The roof of a small, lit quadcopter closes over its board and motors. Heights are from the floor, x and y from the centre, nose toward +y, in mm.

Requirements:
- Meet the lower shell at 14. Its 3.2 sockets, floored at 12.6, stand at (±14.28, 14.00) and (±13.86, -13.58); 1.4 screws rise through them to 15.7.
- Use its ledges beside each pod: underside 10.6, face 5.40 inboard of the motor axis, slots 1.4 x 1.25, 2.55 apart.
- Bear on its rib across each arm, top at 14, inboard face 27.5 from the centre along the arm. The motor's two 0.5 leads pass between the slots and through this rib, tops at 13.25.
- Keep in 6 mm motors at (±25, ±25), tops at 18.6. Hubs of 3.1 turn above 19.3, blades above 21.4.
- Let a guard band, 8.1 across, in from outboard between 14 and 15.9.
- Hold down the board, top at 14.8.
- Guide a 5.0 button at (0, 8.2); flange 6.6, top at 20.1, with 0.4 free above it.
- Trap a lens neck, radius 3.8, groove 1.4 wide, centre at 16.2, at y 21.5.
- Clear the charge socket's flange, 8.1 wide, top at 14.3, at y -15.9.
- Let warm air out; survive 1 m falls; 200,000 a year.

Clear ABS lets the lamps show and stands the 2 to 3% strain of a snap hook. The shell is injection moulded, 1 mm thick, and four slides free the hooks' barbs. The sprue feeds a web in the button's hole, which is then drilled out, so the roof shows no scar.

Each collar has a 6.15 mm bore that only slips over the can. Its lip sits 0.2 mm above the motor, so a long can doesn't hold the seam open. Outboard, the collar is cut away up to 16.0 for the guard's band.

Two hooks per arm, 1 mm thick, reach down to the ledges. Their barbs have 0.15 mm of room, so a short hook still clicks in.

The 3 mm bosses have 1.1 mm pilot holes, and a rib on each holds the board down. A ring under the roof stops the button's flange at 20.5. Eleven teardrop vents sit inside a grooved oval.

CAD program (build123d, mm):

```python
"""Upper shell."""

import functools
import math
from build123d import *

MOTOR_PITCH = 50
ARM_U = MOTOR_PITCH / math.sqrt(2)
ARM_ANGLES = (45, 135, 225, 315)  # front right, front left, rear left, rear right
FLANKS = (1, -1, 1, -1)  # the side of each arm, toward nose or tail, on which its leads pass the screw
SEAM = 14
WALL, ROOF_WALL = 0.95, 1
RIB = 0.9
DRAFT, RIB_DRAFT = 1, 0.6
FIT = 0.1  # play on each side between moulded pieces
ARM_ROWS = [(21, 3.7), (23, 3.05), (25, 2.7), (27, 2.55), (29, 2.7), (31, 3.1), (33, 3.6), (35, 3.8)]  # u, half width
RIM_FRONT = [(0, 25), (3.6, 24.1), (6.2, 21.6), (7.7, 20.2), (10, 19.2), (12.8, 18.8)]
RIM_SIDE_FRONT = [(17.3, 0), (17.3, 4), (17.2, 8.5), (17.4, 11.8)]
RIM_SIDE_REAR = [(17.3, 0), (17.1, -4.5), (16.9, -8.3), (17.2, -11.3)]
RIM_TAIL = [(0, -16.2), (4.5, -16.2), (8.5, -16.4)]
ARM_RISE, ARM_DROP = 2.1, 3.0
DOME_RISE, DOME_R = 3.2, 19
HUMP_RISE, HUMP_Y, HUMP_LENGTH, HUMP_HALF = 5.6, 26, 25, 6.8
BOWL_DROP, BOWL_R, CHIN_DROP = 3.2, 20.5, 0.9
SHOULDER = 1.7  # how far in from the rim the skin turns over
RIM_LEAN = 0.05  # draft of the skin at the seam
NOSE_Y, NOSE_STOUTER = 21.5, 1.2  # the wall that holds the lens is so many times as thick as the skin
OVAL_LENGTH, OVAL_WIDTH, OVAL_RISE, GROOVE_W, GROOVE_DEPTH, GROOVE_SLOPE = 26, 10.2, 0.35, 1.1, 0.4, 0.7
VENT_D, VENT_LENGTH, VENT_PITCH, VENT_X = 1.2, 2.4, 3.4, 2.5
VENTS = [(s * VENT_X, 3.3 - k * VENT_PITCH) for s in (1, -1) for k in range(4)] + [(0, -1.7 - k * VENT_PITCH) for k in range(3)]
BUTTON_Y = 8.2
BUTTON_D = 5
BUTTON_PLAY = 0.2
BUTTON_Z = 20.1
BUTTON_LIFT = 0.4
LENS_Z = 16.2
LENS_NECK_R = 3.8
MOTOR_D = 6
MOTOR_LENGTH = 14
MOTOR_Z = 4.6
MOTOR_TOP = MOTOR_Z + MOTOR_LENGTH
LIP_Z = MOTOR_TOP + 2 * FIT  # so that a long can doesn't hold the shells apart
BORE_D = 6.15
COLLAR_R, COLLAR_TOP, COLLAR_RECESS, COLLAR_HOLE_R = 4.15, 20.1, 0.4, 2.1
POD_R, POD_END_R, POD_Z, POD_CHAMFER = 4, 2.5, 1.6, 1.5
DUCT_U, DUCT_W, DUCT_Z = 4, 1.4, 2.7  # the way of the motor leads, inboard of the can
LUG_R, LUG_U = 2.8, 7.6
ARM_RIBS_U = (27.5, 24)
KEY_W, KEY_Z = 2.6, 13.4  # a tongue of the upper shell that bears on the lower shell's rib across the arm, so that the halves bend as one
HOOK_U, HOOK_T, HOOK_W, HOOK_GAP = -5.45, 1, 1.05, 1.5  # its face from the motor's axis, its section, and the gap for the leads
CATCH_Z = 10.6
HOOK_BARB = 0.35
HOOK_NOSE = 1
HOOK_ROOM = 0.15  # between barb and ledge, so that a short hook still clicks in
BAND_TOP = 15.9
BAND_WINDOW_U = -1.9
BOSS_U, BOSS_W = (20, 20, 19.4, 19.4), 0.2  # each stands a little off its arm's middle, away from the leads
BOSS_D, BOSS_Z, PILOT_D, PILOT_TOP = 3, 12.6, 1.1, 16.25  # heights
SCREW_D = 1.4
BOARD_T = 0.8
BOARD_TOP = SEAM + BOARD_T
LEDGE_L = 2.5  # a rib on each boss holds the board down on the lower shell
USB_W = 7.5
USB_H = 2.5
USB_Y = -15.9
USB_FLARE = 0.3
USB_PLAY = 0.2


def polar(angle, u, w=0.0):
    """Plan position of a point u along the arm at that angle and w to its left."""
    c, s = math.cos(math.radians(angle)), math.sin(math.radians(angle))
    return u * c - w * s, u * s + w * c


def lean(height, angle=DRAFT):
    return height * math.tan(math.radians(angle))


PODS = [Location((*polar(a, ARM_U), 0), a) for a in ARM_ANGLES]
BOSSES = [polar(a, u, -flank * BOSS_W) for a, u, flank in zip(ARM_ANGLES, BOSS_U, FLANKS)]


def crown(x, y, side):
    """Height of the roof above the seam (side 1) or depth of the bowl below it (side -1), before the shoulder rounds it."""
    r, ridge = math.hypot(x, y), math.exp(-abs(x / HUMP_HALF) ** 2.5)
    if side > 0:
        return ARM_RISE + DOME_RISE * math.exp(-((r / DOME_R) ** 4)) + HUMP_RISE * ridge * math.exp(-(((y - HUMP_Y) / HUMP_LENGTH) ** 2))
    return ARM_DROP + BOWL_DROP * math.exp(-((r / BOWL_R) ** 6)) + CHIN_DROP * ridge * math.exp(-(((y - HUMP_Y) / HUMP_HALF) ** 2))


def skin_line(rim, ridge, side, inset):
    """One line of the skin, from the rim over the shoulder to the ridge of an arm."""
    span = ridge - rim
    fullness = math.hypot(2 if side > 0 else 2.6, span.length / (SHOULDER - 0.4 * inset))

    def point(k):
        t = 1 - math.cos(k * math.pi / 24)
        rise = math.sqrt(1 - abs(1 - t) ** fullness)
        x, y, _ = rim + span * t + span.normalized() * (RIM_LEAN * ARM_DROP * rise * (1 - t))
        slope = math.hypot(crown(x + 0.05, y, side) - crown(x - 0.05, y, side), crown(x, y + 0.05, side) - crown(x, y - 0.05, side)) / 0.1
        return Vector(x, y, SEAM + side * rise * (crown(x, y, side) - inset * math.hypot(1, slope)))

    ends = [(point(0.1) - point(0)) * 10, (point(12) - point(11.9)) * 10]
    return Edge.make_spline([point(k) for k in range(13)], ends, parameters=list(range(13)), scale=False)


def rim_line(points, heading, angle, flank, first_u):
    """The outline from a middle line of the body along one flank (1 left, -1 right) of an arm."""
    arm = [polar(angle, u, flank * w) for u, w in ARM_ROWS if u >= first_u]
    return Edge.make_spline([Vector(p) for p in points + arm], [Vector(heading), Vector(polar(angle, 1))]), flank


@functools.cache
def hull(side, inset=0.0):
    """Body and arms above (1) or below (-1) the seam, one loft to each arm; an inset gives the room inside."""
    quarters = {45: (rim_line(RIM_FRONT, (1, 0), 45, 1, 25), rim_line(RIM_SIDE_FRONT, (0, 1), 45, -1, 23)),
                315: (rim_line(RIM_SIDE_REAR, (0, -1), 315, 1, 23), rim_line(RIM_TAIL, (1, 0), 315, -1, 21))}
    faces = []
    for angle, flanks in quarters.items():
        for hand in (1, -1):
            sections = []
            for s in (k / 22 for k in range(23)):
                rims = [line @ s + (line % s).cross(Vector(0, 0, flank * inset)) for line, flank in flanks]
                ridge = Vector(polar(angle, ARM_ROWS[-1][0] * s * (1.3 - 0.3 * s)))
                ridge, *rims = (Vector(hand * p.X, p.Y) for p in (ridge, *rims))
                sections.append(Wire([skin_line(p, ridge, side, inset) for p in rims]))
            sill = Edge.make_line(*(p + Vector(0, 0, SEAM) for p in rims))
            faces += [*Shell.make_loft(sections).faces(), Face(Wire([*sections[-1].edges(), sill]))]
    rim = [e for f in faces for e in f.edges() if all(abs((e @ t).Z - SEAM) < 1e-4 for t in (0, 0.5, 1))]
    nose = Plane((0, NOSE_Y - NOSE_STOUTER * inset, SEAM), (1, 0, 0), (0, 1, side * lean(1, RIB_DRAFT)))
    beyond = nose * Pos(-9, -15) * Solid.make_box(18, 30, 8)
    return Solid(Shell([*faces, Face(Wire(rim))])).cut(beyond).solid()


def oval(foot, head):
    """An upright body on the outline of the roof's oval. Where it passes the skin its side slopes from the inset foot to the inset head."""
    plan = Wire(SlotOverall(OVAL_LENGTH, OVAL_WIDTH, rotation=90, mode=Mode.PRIVATE).edges())
    spots = [(plan @ (k / 48), plan % (k / 48)) for k in range(48)]

    def ring(inset, height):
        points = [p + min(t.cross(Vector(0, 0, 1)), t.cross(Vector(0, 0, -1)), key=p.dot) * inset for p, t in spots]
        return Wire([Edge.make_spline([Vector(p.X, p.Y, height(p)) for p in points], periodic=True, parameters=list(range(49)))])

    skin = lambda p: SEAM + crown(p.X, p.Y, 1)
    return Solid.make_loft([ring(foot, lambda p: SEAM + 1), ring(foot, lambda p: skin(p) - 0.9), ring(head, lambda p: skin(p) + 0.9), ring(head, lambda p: SEAM + 12)], ruled=True)


@functools.cache
def pod(side):
    """The collar (side 1) or the leg (side -1) of one motor pod, solid. The leg has the guard's cradle toward +x and the lead duct toward -x."""
    with BuildPart() as form:
        with BuildSketch(Plane.XZ):
            if side > 0:
                Polygon((0, SEAM), (COLLAR_R, SEAM), (COLLAR_R - lean(COLLAR_TOP - SEAM, RIB_DRAFT), COLLAR_TOP), (0, COLLAR_TOP), align=None)
                fillet(vertices().group_by(Axis.Y)[-1].sort_by(Axis.X)[-1], 0.3)
            else:
                knee = POD_Z + POD_CHAMFER
                Polygon((0, POD_Z), (POD_END_R, POD_Z), (POD_R, knee), (POD_R + lean(SEAM - knee, RIB_DRAFT), SEAM), (0, SEAM), align=None)
                fillet(vertices().group_by(Axis.Y)[1], 1.2)
        revolve(axis=Axis.Z)
        if side < 0:
            with BuildSketch(Plane.YZ.offset(MOTOR_D / 3)):
                with BuildLine():
                    arch = ThreePointArc((-LUG_R, SEAM), (0, SEAM - LUG_R), (LUG_R, SEAM))
                    Line(arch @ 1, arch @ 0)
                make_face()
            extrude(amount=LUG_U - MOTOR_D / 3, dir=(1, 0, 0))
            chamfer(faces().sort_by(Axis.X)[-1].edges().filter_by(GeomType.CIRCLE), 0.25)
            with BuildPart() as duct:
                with BuildSketch(Plane.XY.offset(DUCT_Z - RIB)):
                    with Locations((-(DUCT_U + RIB) / 2, 0)):
                        RectangleRounded(DUCT_U + RIB, DUCT_W + 2 * RIB, 1.3)
                extrude(amount=SEAM - ARM_DROP + 0.75 - (DUCT_Z - RIB), taper=-RIB_DRAFT)  # up into the floor of the arm
                fillet(duct.faces().sort_by(Axis.Z)[0].edges(), 1.1)
    return form.part


@functools.cache
def lens_opening(play=0.0):
    """The arch of the nose wall that holds the lens's neck, with square shoulders on the seam."""
    with BuildSketch(mode=Mode.PRIVATE) as arch:
        Circle(LENS_NECK_R + play)
        Trapezoid(2 * (LENS_NECK_R + play + lean(LENS_Z - SEAM)), LENS_Z - SEAM, 90 - DRAFT, align=(Align.CENTER, Align.MAX))
    return arch.sketch


@functools.cache
def nose_window():
    with BuildPart() as form:
        extrude(Plane((0, NOSE_Y + 1, LENS_Z), (1, 0, 0), (0, -1, 0)) * lens_opening(FIT), amount=3)
    return form.part


@functools.cache
def charge_window(side):
    """Room for the charge socket and its flange in the tail of the upper (1) or the lower shell (-1)."""
    room, length = USB_FLARE + USB_PLAY, 3
    with BuildPart() as form:
        with BuildSketch(Plane.XY.offset(SEAM + room if side > 0 else SEAM - USB_H - room)):
            with Locations((0, USB_Y + 0.6)):
                Rectangle(USB_W + 2 * room, length)
        extrude(amount=-room if side > 0 else USB_H + room, taper=-3 * DRAFT)
    return form.part


@functools.cache
def hooks():
    """The two hooks of one arm, about the motor's axis, with their barbs toward it."""
    back, shoulder, tip, top = HOOK_U - HOOK_T, CATCH_Z - HOOK_ROOM, CATCH_Z - HOOK_NOSE, SEAM + ARM_RISE
    with BuildPart() as form:
        with BuildSketch(Plane.XY.offset(tip)):
            with Locations((HOOK_U, 0)), GridLocations(0, HOOK_GAP + HOOK_W, 1, 2):
                Rectangle(3 * HOOK_T, HOOK_W - 2 * lean(SEAM - tip, RIB_DRAFT))
        extrude(amount=top - tip, taper=-RIB_DRAFT)
        with BuildSketch(Plane.XZ):
            Polygon((back, top), (back + lean(top - tip, RIB_DRAFT), tip), (HOOK_U - 0.1, tip), (HOOK_U + HOOK_BARB, shoulder - 0.2), (HOOK_U + HOOK_BARB, shoulder),
                    (HOOK_U, shoulder), (HOOK_U, top), align=None)
        extrude(amount=HOOK_GAP + HOOK_W, both=True, mode=Mode.INTERSECT)
    return form.part


@functools.cache
def make_upper_shell():
    collar, hook_pair, windows = pod(1), hooks(), [nose_window(), charge_window(1)]
    panel = hull(1, -OVAL_RISE) & oval(GROOVE_W - GROOVE_SLOPE, GROOVE_W + GROOVE_SLOPE)
    groove = oval(GROOVE_SLOPE, -GROOVE_SLOPE) - hull(1, GROOVE_DEPTH)
    backing = (oval(-0.6, -0.7) - oval(GROOVE_W + 0.4, GROOVE_W + 0.5)) - hull(1, ROOF_WALL + GROOVE_DEPTH)
    room = hull(1, ROOF_WALL) - backing
    with BuildPart() as inside:  # bosses, ribs, hooks and the ring that keeps the button in, up into the wall
        with BuildSketch(Plane.XY.offset(BOSS_Z)):
            with Locations(*BOSSES):
                Circle(BOSS_D / 2)
        extrude(amount=6, taper=-RIB_DRAFT)
        chamfer(edges().filter_by(GeomType.CIRCLE).group_by(Axis.Z)[0], 0.2)
        with BuildSketch(Plane.XY.offset(BOARD_TOP)):
            with Locations(*[Location(p, a) for p, a in zip(BOSSES, ARM_ANGLES)]):
                Rectangle(LEDGE_L, RIB, align=(Align.MAX, Align.CENTER))
        extrude(amount=4, taper=-RIB_DRAFT)
        with BuildSketch(Plane.XY.offset(SEAM)):
            with PolarLocations(ARM_RIBS_U[0] - (ROOF_WALL + FIT) / 2, 4, ARM_ANGLES[0]):
                Rectangle(ROOF_WALL, 6)
        extrude(amount=3)
        with BuildSketch(Plane.XY.offset(SEAM)):
            with PolarLocations(ARM_RIBS_U[0] - (ROOF_WALL + FIT) / 2, 4, ARM_ANGLES[0]):
                Rectangle(ROOF_WALL, KEY_W)
        extrude(amount=KEY_Z - SEAM, taper=DRAFT)
        with Locations(*PODS):
            add(hook_pair)
        with BuildSketch(Plane.XY.offset(BUTTON_Z + BUTTON_LIFT)):
            with Locations((0, BUTTON_Y)):
                Circle(BUTTON_D / 2 + BUTTON_PLAY + WALL + FIT)
        extrude(amount=3, taper=-DRAFT)
        add(hull(1, 2 * WALL / 3).fuse(Solid.make_cylinder(ARM_U + 2, SEAM)), mode=Mode.INTERSECT)
    with BuildPart() as shell:
        add(hull(1))
        add(groove, mode=Mode.SUBTRACT)
        add(panel)
        with Locations(*PODS):
            add(collar)
        add(room, mode=Mode.SUBTRACT)
        add(inside.part)
        # Motor caps: lead-in, bore, retaining lip and the recess round the propeller's hub
        with BuildPart(mode=Mode.PRIVATE) as cap:
            with BuildSketch(Plane.XZ):
                bore, floor = BORE_D / 2, COLLAR_TOP - COLLAR_RECESS
                Polygon((0, SEAM), (bore + 0.3, SEAM), (bore + lean(LIP_Z - SEAM, RIB_DRAFT), SEAM + 0.3), (bore, LIP_Z),
                        (COLLAR_HOLE_R, LIP_Z), (COLLAR_HOLE_R, floor), (bore, floor), (bore + 0.2, COLLAR_TOP), (0, COLLAR_TOP), align=None)
            revolve(axis=Axis.Z)
            with Locations((BAND_WINDOW_U, 0, SEAM)):  # window for the guard's band
                Box(LUG_U, 3 * COLLAR_R, BAND_TOP + FIT - SEAM, align=(Align.MIN, Align.CENTER, Align.MIN))
        with Locations(*PODS):
            add(cap.part, mode=Mode.SUBTRACT)
        # The button's hole and the vents
        with BuildSketch(Plane.XY.offset(SEAM + 2)):
            with Locations((0, BUTTON_Y)):
                Circle(BUTTON_D / 2 + BUTTON_PLAY)
            with Locations(*VENTS):
                add(teardrop())
        extrude(amount=10, mode=Mode.SUBTRACT)
        # Pilot holes with their lead-ins, the arch for the lens and the notch over the charge socket
        with Locations(*[Plane((*p, BOSS_Z), z_dir=(0, 0, -1)) for p in BOSSES]):
            CounterSinkHole(PILOT_D / 2, SCREW_D / 2 + 0.1, PILOT_TOP - BOSS_Z, 90)
        add(windows, mode=Mode.SUBTRACT)
    return shell.part


def teardrop():
    r = VENT_D / 2
    with BuildSketch(mode=Mode.PRIVATE) as drop:
        with BuildLine():
            front = ThreePointArc((-r, 0), (0, r), (r, 0))
            right = TangentArc(front @ 1, (0.2, r - VENT_LENGTH + 0.15), tangent=(0, -1))
            left = TangentArc(front @ 0, (-0.2, r - VENT_LENGTH + 0.15), tangent=(0, -1))
            TangentArc(right @ 1, left @ 1, tangent=right % 1)
        make_face()
    return drop.sketch


result = make_upper_shell()
```
